To stop a rail-hung robot from lifting off its pipe, a plain acetal roller waits just under the pipe and turns only when it touches. The roller has an 18 mm bore and spans −15 to 31.7 mm from the pipe's centre plane; it needs a fixed journal carried by an 8 mm aluminium plate whose near face is at 32 mm, with a reamed 12 mm bore and, behind it, a 2 mm washer and an M10 lock nut 11.4 mm high. Hitting an end stop can press the roller with about 830 N at 0 mm, it must run without grease in pesticide mist, the part is fitted with the robot already on the rail, and 400 a year are required.

The roller is its own bearing, so the journal must be smooth, rustproof and slightly loose. Turned stainless 303 at 17.8 mm leaves 0.2 mm of play in the 18 mm bore, and acetal runs on it dry.

The journal reaches exactly to the plate, where its shoulder seats under the nut's pull. A 23 mm head, 3 mm thick, begins 0.3 mm beyond the roller. With the 0.3 mm gap at the plate, the roller stays free however hard the nut is tightened.

The 11.96 mm spigot is the weakest place in bending: 830 N x 32 mm / 168 mm³ = 158 MPa, below the roughly 200 MPa yield even without help from the clamped shoulder. It ends 1 mm inside the plate so that the washer bears on the plate. The M10 thread runs 2.6 mm past the nut. Two 3 mm holes in the head let a pin spanner hold the part while the nut is turned on the rail.

The part in CadQuery (millimetres):

```python
"""Keeper axle."""

import cadquery as cq

THICK = 3
SEAM = 0.3
LEAD_IN = 0.5
CHEEK_Y = 40
CHEEK_T = 8
SLOT_HALF = CHEEK_Y - CHEEK_T
AXLE_SPIGOT = 12
AXLE_END = 56
SPANNER_HOLE = 3
SPANNER_R = 5
STUD_D = 18
STUD_HEAD = 23
KEEPER_FROM = -15

head_d = STUD_HEAD
head_h = THICK
start = KEEPER_FROM - SEAM
journal_d = STUD_D - 0.2
end = SLOT_HALF

spigot, neck, face = AXLE_SPIGOT - 0.04, CHEEK_Y - 1, start - head_h

axle = (
    cq.Workplane("XY", origin=(0, 0, face))
    .circle(head_d / 2).extrude(head_h)
    .faces("<Z").edges().chamfer(LEAD_IN)
    .faces(">Z").workplane()
    .circle(journal_d / 2).extrude(end - start)
    .faces(">Z").edges().chamfer(LEAD_IN)
    .faces(">Z").workplane()
    .circle(spigot / 2).extrude(neck - end)
    .faces(">Z").edges().chamfer(LEAD_IN)
    .faces(">Z").workplane()
    .circle(10 / 2).extrude(AXLE_END - neck)
    .faces(">Z").edges().chamfer(1)
    .faces("<Z").workplane()
    .pushPoints([(SPANNER_R, 0), (-SPANNER_R, 0)])
    .hole(SPANNER_HOLE, SPANNER_HOLE)
)

result = axle
```
